This is the lifting column of a hydraulic barber chair. It rises on oil, turns freely, and carries the seat. Heights are from the floor of the cylinder, with the chair at its lowest.

- Cylinder bore: 44 mm. Oil pressure: 1.5 MPa from below, and oil must get under the column when it rests on the floor.
- Two overflow ports at 155.5 mm must open at 150 mm of lift.
- The head's stop face, at 183 mm, must end the travel at 155 mm of lift.
- A guide bush of 40 mm bore lies from 265 to 295 mm, with a wiper above it up to 299 mm.
- A brake shoe presses on the column at 229 mm, with about 4 kN, at any lift.
- The seat's socket has its mouth at 329 mm: 38 mm across, narrowing 1:10, 48 mm deep. An M10 x 35 screw comes down through 14 mm of floor and washer.
- Bending: 550 Nm from a client on the seat's edge.
- 1,200 a year.

Bending governs. At the socket's mouth the column is 38 mm across, so 550 Nm gives 102 MPa, easy for C45 steel. I turn it in one piece, grind the shank to 39.92 mm for the bush and hard chrome it against wear from wiper and brake.

The foot is the piston. It is 43.5 mm across and its shoulder is 28 mm up, so it meets the stop face after 155 mm. An O-ring groove 5.5 mm up brings the seal to the ports at 150 mm. Above it, a 15 mm wide groove holds a split wear ring, so that steel never rubs on the bore. At full lift ring and bush are 112 mm apart between middles and take 4.9 kN each.

A 14 mm pad, 1 mm high, keeps the foot off the floor and lets oil in under it. The top 45 mm is a 1:10 taper that ends 3 mm short of the socket's floor, so the screw always pulls it tight. Its M10 thread is 25 mm deep.

The part in FreeCAD (millimetres):

```python
"""Ram."""

import math
import FreeCAD as App
import Part
from FreeCAD import Vector

POINT = math.tan(math.radians(31))
PITCH = {6: 1, 8: 1.25, 10: 1.5, 12: 1.75}
WELL = 18
LIFT = 150
OVERRUN = 5
RAM_D = 40
BORE_D = 44
BLOCK_FLOOR = 23
HEAD_Z = 212
RECESS = 12
WEAR_RING = (41, 15)
GROOVE_W = 3.15
GROOVE = 2
RAM_Z, RAM_L, TAPER_L, TAPER_D = WELL + BLOCK_FLOOR, 374, 45, 38  # the seat's socket is a 1:10 taper
PISTON_SEAL = 5.5
WEAR_RING_Z = 10
EDGE = 0.5


def turned(points):
    """A solid turned about Z from its (radius, z) section."""
    section = Part.makePolygon([Vector(r, 0, z) for r, z in points + points[:1]])
    return Part.Face(section).revolve(Vector(0, 0, 0), Vector(0, 0, 1), 360)


def ring(outer, inner, z, length):
    base = Vector(0, 0, z)
    return Part.makeCylinder(outer / 2, length, base).cut(Part.makeCylinder(inner / 2, length, base))


CYLINDER_L = HEAD_Z + RECESS - RAM_Z
RAM_FOOT = CYLINDER_L - LIFT - OVERRUN
piston_r = (BORE_D - 0.5) / 2
ram_r = (RAM_D - 0.08) / 2

# it stands on a pad, so that the oil gets under it
body = turned([
    (0, 0),
    (7, 0),
    (7, 1),
    (piston_r - EDGE, 1),
    (piston_r, 1 + EDGE),
    (piston_r, RAM_FOOT - EDGE),
    (piston_r - EDGE, RAM_FOOT),
    (ram_r, RAM_FOOT),
    (ram_r, RAM_L - TAPER_L - 4 - EDGE),
    ((TAPER_D + 0.2) / 2, RAM_L - TAPER_L - 2),
    ((TAPER_D - TAPER_L / 10) / 2, RAM_L),
    (0, RAM_L),
])

seal_groove = ring(BORE_D + 4, BORE_D - 2 * GROOVE, PISTON_SEAL - GROOVE_W / 2, GROOVE_W)
wear_ring = ring(BORE_D, WEAR_RING[0], WEAR_RING_Z, WEAR_RING[1])

# M10 tapped hole in the top
size, thread = 10, 25
pitch = PITCH[size]
drill_r = round(size - pitch + 0.01, 1) / 2
depth = thread + 2 * pitch
tapped_hole = turned([
    (0, RAM_L + 1),
    (size / 2, RAM_L + 1),
    (size / 2, RAM_L - thread),
    (drill_r, RAM_L - thread),
    (drill_r, RAM_L - depth),
    (0, RAM_L - depth - drill_r * POINT),
])

result = body.cut(seal_groove).cut(wear_ring).cut(tapped_hole)
Part.show(result)
```
